- A servo motor turns the waist of a welding robot through this pinion; 1,500 are needed a year.
- Heights count from the motor's flange face, along its shaft.
- Motor shaft: 19 mm, from a shoulder at 6 mm to its end at 28 mm, with a 6 mm wide key and an M6 thread in the end. A 25 × 2 mm washer goes under the screw.
- Mating wheel: module 2, 87 teeth, at 26 to 39 mm, 108 mm from the shaft.
- The pinion goes in with the motor, through a 52 mm hole.
- Other gears turn beyond 40 mm and must not be touched.
- Torque 12 N m when the brake closes, speed up to 4,800 rpm, in grease.

The centre distance settles the teeth: 2 × 108 / 2 − 87 = 21. They are 46 mm over the tips, so the pinion passes the 52 mm hole. They run from 25 to 38.5 mm, which leaves 1.5 mm to the gears beyond.

The wheel lies further out than most of the shaft, so a plain 34 mm hub carries the teeth forward. It leaves 4.7 mm over the keyway. The key takes 12 / 0.0095 = 1,260 N.

A 26 mm counterbore sinks washer and screw inside the teeth. Its floor is at 28.3 mm, 0.3 beyond the shaft's end, so the washer clamps the pinion and not the shaft. It is also wider than the keyway is deep, so the broach runs straight through.

The blank is turned from 16MnCr5, hobbed, case-hardened and ground in the bore.

The model, in CadQuery:

```python
"""J1 pinion."""

import math
import cadquery as cq

KEYS = {8: (2, 1.2, 1), 12: (4, 2.5, 1.8), 14: (5, 3, 2.3), 19: (6, 3.5, 2.8), 70: (6, 3.5, 2.8)}  # DIN 6885: width, depth in shaft and hub; the thin-walled 70 takes the key of a 19
LEAD_IN = 0.4


def polar(radius, angle):
    return radius * math.cos(math.radians(angle)), radius * math.sin(math.radians(angle))


module, count = 2, 21
teeth_start, teeth_end = 25, 38.5
thinned = 0.06  # modules off each tooth: a mesh bears 0.165 modules of growth, ovality and centre error before it binds
pitch_radius = module * count / 2
tip = module * (count + 2) / 2
backlash = thinned * module

start = 6
hub = 34 / 2
shaft = 19
bore, bore_end = shaft / 2, 28.3
recess = 26 / 2


def half_gap(module, count, r, backlash):
    """Half the angle of an involute tooth gap at radius r; 20 degrees pressure angle."""
    involute = lambda a: math.tan(a) - a
    pitch, pressure = module * count / 2, math.radians(20)
    return math.degrees(math.pi / 2 / count + backlash / 2 / pitch - involute(pressure) + involute(math.acos(min(1, pitch * math.cos(pressure) / r))))


def hob(body):
    """Spur teeth, one of them on +x. They are finish-hobbed, not ground"""
    root = pitch_radius - 1.25 * module
    low = pitch_radius * math.cos(math.radians(20))
    radii = [root, low, pitch_radius, tip + 0.05, tip + 0.3 * module]
    flank = [polar(r, half_gap(module, count, r, backlash)) for r in radii]
    other = [(x, -y) for x, y in flank]
    gap = (
        cq.Workplane("XY", origin=(0, 0, teeth_start))
        .moveTo(*flank[0])
        .lineTo(*flank[1])
        .threePointArc(flank[2], flank[3])
        .lineTo(*flank[4])
        .lineTo(*other[4])
        .lineTo(*other[3])
        .threePointArc(other[2], other[1])
        .lineTo(*other[0])
        .close()
        .extrude(teeth_end - teeth_start)
    )
    for k in range(count):
        body = body.cut(gap.rotate((0, 0, 0), (0, 0, 1), 360 * (k + 0.5) / count))
    return body


# The (r, z) points along turned steps, with a lead-in on each outer corner
outside = [
    (hub - LEAD_IN, start),
    (hub, start + LEAD_IN),
    (hub, teeth_start),
    (tip - LEAD_IN, teeth_start),
    (tip, teeth_start + LEAD_IN),
    (tip, teeth_end - LEAD_IN),
    (tip - LEAD_IN, teeth_end),
]
inside = [
    (bore + LEAD_IN, start),
    (bore, start + LEAD_IN),
    (bore, bore_end - LEAD_IN),
    (bore + LEAD_IN, bore_end),
    (recess, bore_end),
    (recess, teeth_end - LEAD_IN),
    (recess + LEAD_IN, teeth_end),
]

piece = cq.Workplane("XZ").polyline(outside + inside[::-1]).close().revolve(360, (0, 0, 0), (0, 1, 0))
piece = hob(piece)

width, _, depth = KEYS[shaft]
keyway = cq.Workplane("XY", origin=(0, 0, start)).box(bore + depth, width, teeth_end - start, centered=(False, True, False))

result = piece.cut(keyway)
```
